A walking toy dinosaur needs a grey outer plate on the left of its body, which also carries a white trim plate; 50,000 are needed a year. Measured from the hip axis (x forward, z up) and outward from the mid-plane, it sits on a flat face at 40 mm with 4 mm six-sided sockets, 5.5 mm deep, at (60, 19), (54, 87), (10, 71) and (−33.5, 40), and receives the trim's 3 mm pegs at (−22, 55), (54, 43), (57, 70) and (42, 99.6) on a plane at 43.5 mm, and at (−78, −3) and (−66, −31) on a plane at 29.5 mm, because the body narrows toward the tail. It must clear a 13 mm shoulder sleeve at (81, 49), a 17 mm hip sleeve at the origin, an 11 mm lever hub at (−25.5, −12.5), a 4 mm rod that sweeps x = ±10 at z = 31, and the leg from 50 mm outward, and it is handled with squeezes of 50 N.

The trim's two planes lie 14 mm apart, so this is one plate with a step. Injection-moulded ABS gives the colour and all the detail in one shot. The front and rear fields are each 3.5 mm deep and hollowed from behind to a 1.8 mm skin. A riser joins them and leans 5°, so the step draws straight from the mould without a slide.

Four 4 mm pegs, 5 mm long, go into the body's sockets with 0.09 mm of interference and are cored from the tip against sink marks. The cores are 6.7 mm deep and end at the skin. If they stopped level with the back edge, they would leave 3.5 mm of solid plastic under the face, about twice the skin, and sinks would still show. Six 6 mm bosses carry the sockets for the trim. They reach the back edge, so at three of the four front ones a push on the trim passes straight through to the body.

The body's flat face doesn't reach behind the rear field, which would fail the 50 N squeeze if its riser alone held it. At the trim's peg at (−78, −3) the push acts 24 mm from the riser, which is 18 mm high and 2 mm thick: 50 × 24 / (18 × 2² / 6) = 100 MPa, where ABS yields at about 40 MPa. The trim's own riser, 9 mm high, would lower this only to about 67 MPa. So the rear field stands on three 6 mm posts, cored 3 mm wide from the tip to the skin, at (−85, −10), (−70, −37) and (−50, −34), where the trim hides any sinks. They run in to 1 mm from the mid-plane, where the body's middle plate has its face at 0.9 mm, and stand opposite the same posts on the right plate, so a squeeze passes straight through. A push between the riser and the post 31 mm behind it then bends the riser with at most 0.19 × 50 × 31 = 295 N mm, which gives 295 / (18 × 2² / 6) = 25 MPa.

The outline bends round the shoulder sleeve and the rod's sweep. A panel and a seam sunk 0.4 mm, and rivets 0.5 mm high, are formed by the cavity and need no further work.

CAD program (FreeCAD, mm):

```python
"""Left body armour, made as the mirror image of the right one.

The origin is on the hip axis at the mid-plane: X forward, Y up (the brief's z), and outward is -Z.
Outlines and places below are given as x from the hip and height above the floor, with the hip at 141; levels are distances from the mid-plane.
"""

import math

import FreeCAD as App
import Part
from FreeCAD import Vector

WALL = 1.8
DRAFT = 1.5
GRIP = 0.09  # of a peg across the flats of its six-sided socket; the steel of each is cut to fit at the tool trial
LAND, SEAT_TAPER = 1.6, 0.012  # the straight length of a seat, and its draft beyond that
PEG = 4
SMALL_PEG = 3
S = "smooth"  # marks a point that an outline curves through; a number in its place is a corner's radius
HIP = (0, 141)
SIDE_W = (33, 40)
ARMOUR_W = (SIDE_W[1], 43.5)
REAR_STEP, RISER_LEAN = 14, 5  # armour and trim step in toward the tail
ARMOUR = [(13.5, 194.5), (18.5, 195.5), (26.5, 206, S), (33, 211.5), (41.5, 195.5), (33.5, 190.5, S), (29.5, 184.5), (26, 177), (24.5, 168), (33.5, 159.5, S), (41.5, 145.5, S), (47, 132, 2), (55, 130.5), (58.5, 126, 2), (64, 127, 2),
          (69.5, 136, S), (77, 144), (89, 162, 5), (97, 167, S), (101.5, 173, S), (97.5, 178, S), (87.5, 181.5, 3), (77, 181.5, 4), (71, 188, 4), (66, 211, 1.5), (72.5, 211.5, 1.5), (74.5, 217), (71, 227), (60, 243, 3), (44, 244, S),
          (22, 236, S), (2, 219.5, S), (-25, 205, S), (-45, 185, S), (-50.5, 170), (-53, 166), (-53, 151), (-40, 152, 3), (-30, 172, S), (-16, 184.5, S), (0, 194, 6)]
ARMOUR_PEGS = [(60, 160), (54, 228), (10, 212), (-33.5, 181)]
ARMOUR_PANEL = [(15.5, 229), (30.5, 236), (35.5, 234), (40, 215.5), (28, 211.5), (19, 219.5, S)]
ARMOUR_SEAM = [(44, 170), (51, 162), (62, 152.5), (74.5, 144)]
ARMOUR_RIVETS = [(24.5, 208), (43, 219), (34.5, 187), (52.5, 163.5), (73, 147.5), (60.5, 130), (96, 172.5), (68.5, 215), (49, 135)]
REAR_ARMOUR = [(-54, 168), (-64, 169, 3), (-87, 141, 4), (-93.5, 131.5), (-77, 97.5), (-44, 103), (-43, 108, 3), (-50, 120, S), (-55, 136, S), (-54, 150)]
ARMOUR_RISER = (-52, 150, 168)
TRIM_PEGS = [(-22, 196), (54, 184), (57, 211), (42, 240.6)]
REAR_PEGS = [(-78, 138), (-66, 110)]
REAR_POSTS, REAR_POST_D, REAR_POST_END = [(-85, 131), (-70, 104), (-50, 107)], 6, 1  # they bear on the body's middle plate, whose face is at 0.9


def polar(at, length, angle):
    return at[0] + length * math.cos(math.radians(angle)), at[1] + length * math.sin(math.radians(angle))


def hexagon(at, flats):
    return [(*polar(at, flats / math.sqrt(3), 60 * k), 0.3) for k in range(6)]


def around(items):
    return zip(items[-1:] + items[:-1], items, items[1:] + items[:1])


def phase(z):
    return math.atan2(z.imag, z.real)


def mitre(a, b, c):
    """The way that corner b moves when both its edges move 1 to the left."""
    n, m = 1j * (b - a) / abs(b - a), 1j * (c - b) / abs(c - b)
    return (n + m) / (1 + (n / m).real)


def band(line, width):
    """The outline of a strip along a line, with round ends."""
    p = [complex(*q) for q in line]
    first, last = (p[1] - p[0]) / abs(p[1] - p[0]), (p[-1] - p[-2]) / abs(p[-1] - p[-2])
    ways = [1j * first, *(mitre(*three) for three in zip(p, p[1:], p[2:])), 1j * last]
    p[0], p[-1] = p[0] - first * width * 0.45, p[-1] + last * width * 0.45
    radii = [width * 0.45, *[200] * (len(p) - 2), width * 0.45]
    left, right = ([((q + way * n * width / 2).real, (q + way * n * width / 2).imag, r) for q, n, r in zip(p, ways, radii)] for way in (1, -1))
    return right + left[::-1]


def corners(outline):
    """The outline's corners, anticlockwise, each with the radius that its edges have room for; inside corners count negative."""
    if sum(a[0] * b[1] - a[1] * b[0] for a, b, _ in around(outline)) < 0:
        outline = outline[::-1]
    points, wanted = [complex(*p[:2]) for p in outline], [p[2] if len(p) > 2 else 0.8 for p in outline]
    bend = lambda a, b, c: phase((c - b) / (b - a))
    reach = lambda a, b, c: min(abs(b - a), abs(c - b)) / 2
    points = [b - (r == S) * mitre(a, b, c) * reach(a, b, c) * math.tan(bend(a, b, c) / 4) for (a, b, c), r in zip(around(points), wanted)]
    return [(three[1], math.copysign(min(500 if r == S else r, reach(*three) / math.tan(abs(bend(*three)) / 2)), bend(*three))) for three, r in zip(around(points), wanted) if abs(bend(*three)) > 0.002]


def shrunk(outline, by):
    """The outline of what lies a wall's thickness further in; edges that vanish on the way are dropped."""
    rows = corners(outline)
    while True:
        moved = [b[0] + by * mitre(a[0], b[0], c[0]) for a, b, c in around(rows)]
        left = [((moved[k] - moved[k - 1]) / (rows[k][0] - rows[k - 1][0])).real * abs(rows[k][0] - rows[k - 1][0]) for k in range(len(rows))]
        k = left.index(min(left))
        if left[k] > 1:
            return [(p.real, p.imag, max(math.copysign(1, r) * (r - by), 0.6)) for p, (_, r) in zip(moved, rows)]
        rows[k] = ((rows[k][0] + rows[k - 1][0]) / 2, max(rows[k][1], rows[k - 1][1], key=abs))
        del rows[k - 1]


def contour(outline, level, inset=0):
    """The outline as lines and arcs at a level."""
    rows, arcs, edges = corners(outline), [], []
    spot = lambda p: Vector(p.real, p.imag, level)
    for (a, _), (b, r), (c, _) in around(rows):
        u, v, sign = (b - a) / abs(b - a), (c - b) / abs(c - b), math.copysign(1, r)
        radius, half, b = max(sign * (r - inset), 0.1), abs(phase(v / u)) / 2, b + inset * mitre(a, b, c)
        arcs.append((b - u * radius * math.tan(half), b + (v - u) / abs(v - u) * radius * (1 / math.cos(half) - 1), b + v * radius * math.tan(half)))
    for _, arc, following in around(arcs):
        edges.append(Part.Arc(*map(spot, arc)).toShape())
        if abs(following[0] - arc[2]) > 1e-6:
            edges.append(Part.LineSegment(spot(arc[2]), spot(following[0])).toShape())
    return Part.Wire(edges)


def tapers(foot, top, edge, draft):
    """Levels and insets of a drafted feature that is widest at its foot, and has its top edge broken."""
    slope = math.tan(math.radians(draft))
    shoulder = top - math.copysign(edge, top - foot)
    return [(z, abs(z - foot) * slope) for z in (foot, shoulder)] + [(top, abs(shoulder - foot) * slope + 0.8 * edge)] * bool(edge)


def pad(outline, foot, top, edge=0, draft=DRAFT):
    """An outline extruded with draft."""
    return Part.makeLoft([contour(outline, z, d) for z, d in tapers(foot, top, edge, draft)], True, True)


def turned(at, profile):
    """A profile of radii and levels, revolved about a place."""
    # at 60 degrees the seam is buried where the topmost boss runs into the rim
    points = [Vector(*polar(at, r, 60), z) for r, z in profile]
    face = Part.Face(Part.makePolygon(points + points[:1]))
    return face.revolve(Vector(*at, 0), Vector(0, 0, 1), 360)


def boss(at, d, foot, top, edge=0, draft=DRAFT):
    return turned(at, [(0, foot), *((d / 2 - inset, z) for z, inset in tapers(foot, top, edge, draft)), (0, top)])


def seat_profile(r, mouth, end):
    """Radii and levels of a peg or its hole: straight over the land, drafted beyond."""
    beyond = abs(end - mouth) - LAND
    return [(r, mouth), (r, end)] if beyond < 1 else [(r, mouth), (r, mouth + math.copysign(LAND, end - mouth)), (r - beyond * SEAT_TAPER, end)]


def peg(at, root, mouth, tip, d=PEG):
    """It rises from its root, and is pressed into its socket from the mouth on."""
    way = math.copysign(1, tip - root)
    *shank, (r, _) = seat_profile((d + GRIP) / 2, mouth, tip)
    return turned(at, [(0, root), ((d + GRIP) / 2 + abs(mouth - root) * SEAT_TAPER, root), *shank, (r + 0.4 * SEAT_TAPER * (len(shank) > 1), tip - way * 0.4), (r - 0.3, tip), (0, tip)])


def socket(at, mouth, floor, d=PEG):
    """The six-sided hole for a peg: its flats bite into the peg as a knurl would, and spare the boss."""
    return Part.makeLoft([contour(hexagon(at, 2 * r), z) for r, z in seat_profile(d / 2, mouth, floor)], True, True)


def rivets(places, level, d=1.7):
    return [boss(p, d, level - 0.3, level + 0.5, edge=0.3) for p in places]


def riser(place, low, high):
    """The leaning wall by which a plate steps in toward the tail."""
    x, bottom, top = place
    lean = math.tan(math.radians(RISER_LEAN))
    rows = ((low, x - lean * REAR_STEP - WALL - 0.2, x - lean * REAR_STEP, -0.4), (low + REAR_STEP, x - WALL - 0.2, x, -0.06), (high, x - WALL, x - 0.1, 0))
    return Part.makeLoft([Part.makePolygon([Vector(a, bottom + d, z), Vector(b, bottom + d, z), Vector(b, top - d, z), Vector(a, top - d, z), Vector(a, bottom + d, z)]) for z, a, b, d in rows], True, True)


def make_right_body_armour():
    back, face = ARMOUR_W
    rear_back, rear_face = back - REAR_STEP, face - REAR_STEP
    part = pad(ARMOUR, back, face, edge=0.7)
    part = part.fuse([pad(REAR_ARMOUR, rear_back, rear_face, edge=0.7), riser(ARMOUR_RISER, rear_back, face - 0.7)]).removeSplitter()
    part = part.cut([pad(shrunk(ARMOUR, WALL), back - 0.1, face - WALL), pad(shrunk(REAR_ARMOUR, WALL + 1), rear_back - 0.1, rear_face - WALL)])
    part = part.fuse([boss(p, SMALL_PEG + 3, face - 1, back) for p in TRIM_PEGS] + [boss(p, SMALL_PEG + 3, rear_face - 1, rear_back) for p in REAR_PEGS] + [peg(p, face - 1, back, back - 5) for p in ARMOUR_PEGS]
                     + [boss(p, REAR_POST_D, rear_face - 1, REAR_POST_END, draft=0.6) for p in REAR_POSTS]).removeSplitter()
    # cores of the pegs and posts, from the tip right down to the skin
    part = part.cut([boss(p, PEG - 2.2, back - 5.1, face - WALL, draft=0.8) for p in ARMOUR_PEGS] + [boss(p, REAR_POST_D - 3, REAR_POST_END - 0.1, rear_face - WALL, draft=0.5) for p in REAR_POSTS])
    part = part.cut([socket(p, face, back - 1, SMALL_PEG) for p in TRIM_PEGS] + [socket(p, rear_face, rear_back - 1, SMALL_PEG) for p in REAR_PEGS])
    part = part.cut([pad(ARMOUR_PANEL, face + 0.1, face - 0.4), pad(band(ARMOUR_SEAM, 1), face + 0.1, face - 0.4)])
    return part.fuse(rivets(ARMOUR_RIVETS, face) + rivets([(-55.5, 125)], rear_face)).removeSplitter()


part = make_right_body_armour()

result = part.mirror(Vector(0, 0, 0), Vector(0, 0, 1)).translated(Vector(-HIP[0], -HIP[1], 0))
Part.show(result)
```
